In a sealed tube of 159 mm bore, 104 W from power electronics must reach the sea through one aluminium end cap, with 20 °C water outside and 80 °C allowed at the converters. This piece carries the units and the heat. From the cap's dry face (x) and the tube's axis (y across, z up): the cap has M4 threads at y ±22 and ±50, z 20. A fitting on the axis has a nut 16 mm across flats and 5 mm thick, and its thread stands out 8 mm; a gland's nut reaches down to z 33. Two converters, 116.8 x 61 mm, go on top at x 82, y ±31. Underneath go four speed controllers, 48 x 26 mm, at x 44 and 110, y ±24, and two regulators, 56 x 20 mm, at x 91, y ±51. M3 screws hold them all: four to a converter, 106.6 x 50.8 mm apart, and two to each of the others, on its middle line and 4 mm beyond its ends. Wires cross between the sides ahead of them. A tray is held on top by four M4 screws at x 198, y ±20 and ±52, on the axis plane. One is built a year.

Conduction sizes the deck. It is 124 mm wide, just enough for both converters, and 13 mm thick to x 143. To the converters' middle that gives 0.082 / (167 x 0.00161) = 0.3 K/W, so about 32 K at 104 W. At 6 mm thick it would be 69 K, and the limit would be passed before the joint and the cap add theirs.

A bolted angle would put a second joint in the heat's way. I mill deck and foot from one 6061-T6 plate, so that both are flat, and leave it bare. The foot is 10 mm thick and rises to z 28, 5 mm under the gland's nut. A notch 24 mm wide and 12 mm deep clears the nut on the axis.

Ahead of the converters no heat flows, so the shelf thins to 6 mm, with its top on the axis plane for the tray. A window of 30 x 100 mm there passes the wires. The units' M3 holes are drilled 9 mm deep in the thick deck.

CAD program (CadQuery, mm):

```python
"""Heat shelf. Leads the heat of the converters and speed controllers through its milled end and paste into the aft cap, and carries the tray.

x runs forward from the hull's tail face, so the cap's dry face lies at x = 309. y and z are measured from the tube's axis.
"""

import cadquery as cq

CONE_L = 78
TAIL_RING_L = 22
STERN_L = 173
RING_L = 23
STERN_X = CONE_L + TAIL_RING_L
TUBE_X = STERN_X + STERN_L + RING_L
CLEAR = {3: 3.4, 4: 4.5, 5: 5.5, 6: 6.6}
PITCH = {3: 0.5, 4: 0.7, 5: 0.8, 6: 1}
WALL_TO = 13
FOOT_SCREWS = [(y, 20) for y in (-50, -22, 22, 50)]
SHELF_X = TUBE_X + WALL_TO
SHELF_T, SHELF_W, SHELF_TO, SHELF_FOOT, SHELF_FOOT_T = 6, 124, 520, 28, 10
DECK_Z, DECK_TO = 7, 452  # the thick part, under the converters
SHELF_NOTCH, SHELF_NOTCH_R = (12, 24), 8  # depth and width of the room for the fitting's nut on the axis
UNIT_THREAD, UNIT_DRILL = 7.5, 9
SHELF_WINDOW, WINDOW_R = (477, 30, 100), 5  # middle, length, width
TRAY_SCREWS = [(507, y) for y in (-52, -20, 20, 52)]
BRICK_X = 391
BRICK_Y = 31
BRICK_HOLES = [(s * 53.3, t * 25.4) for s in (-1, 1) for t in (-1, 1)]
ESC, ESC_XS, ESC_Y = (48, 26, 11), (353, 419), 24
SHUNT, SHUNT_X, SHUNT_Y = (56, 20, 14), 400, 51
EAR = 4
SIDES = (1, -1)


def drilled(body, plane, points, d, depth):
    """A hole down from each point of the plane."""
    return body.copyWorkplane(cq.Workplane(plane)).pushPoints(points).hole(d, depth)


def tapped(body, plane, points, m, thread, depth):
    body = drilled(body, plane, points, m, thread)
    return drilled(body, plane, points, m - PITCH[m], depth)


def ears(length):
    return [(s * (length / 2 + EAR), 0) for s in SIDES]


def window(x, length, width, r):
    return (
        cq.Workplane("XY", origin=(x, 0, -SHELF_T))
        .rect(length, width)
        .extrude(SHELF_T + SHELF_FOOT)
        .edges("|Z")
        .fillet(r)
    )


BRICKS = [(BRICK_X, s * BRICK_Y) for s in SIDES]
ESCS = [(x, s * ESC_Y) for x in ESC_XS for s in SIDES]
SHUNTS = [(SHUNT_X, s * SHUNT_Y) for s in SIDES]
BRICK_FEET = [(x + u, y + v) for x, y in BRICKS for u, v in BRICK_HOLES]
UNDER_FEET = [(x + u, y + v) for units, size in ((ESCS, ESC), (SHUNTS, SHUNT)) for x, y in units for u, v in ears(size[0])]

DECK = cq.Plane(origin=(0, 0, DECK_Z), xDir=(1, 0, 0), normal=(0, 0, 1))
UNDERSIDE = cq.Plane(origin=(0, 0, -SHELF_T), xDir=(1, 0, 0), normal=(0, 0, -1))

(x, length, width), foot = SHELF_WINDOW, SHELF_X + SHELF_FOOT_T
side = [(SHELF_X, -SHELF_T), (SHELF_TO, -SHELF_T), (SHELF_TO, 0), (DECK_TO, 0), (DECK_TO, DECK_Z), (foot, DECK_Z), (foot, SHELF_FOOT), (SHELF_X, SHELF_FOOT)]
shelf = (
    cq.Workplane("XZ")
    .polyline(side)
    .close()
    .extrude(SHELF_W / 2, both=True)
    .cut(window(x, length, width, WINDOW_R))
    .cut(window(SHELF_X, 2 * SHELF_NOTCH[0], SHELF_NOTCH[1], SHELF_NOTCH_R))
)
shelf = drilled(shelf, cq.Plane.named("YZ", (foot, 0, 0)), FOOT_SCREWS, CLEAR[4], SHELF_FOOT_T)
shelf = tapped(shelf, DECK, BRICK_FEET, 3, UNIT_THREAD, UNIT_DRILL)
shelf = tapped(shelf, UNDERSIDE, UNDER_FEET, 3, UNIT_THREAD, UNIT_DRILL)
shelf = drilled(shelf, cq.Plane.named("XY"), TRAY_SCREWS, 4, SHELF_T)

result = shelf
```
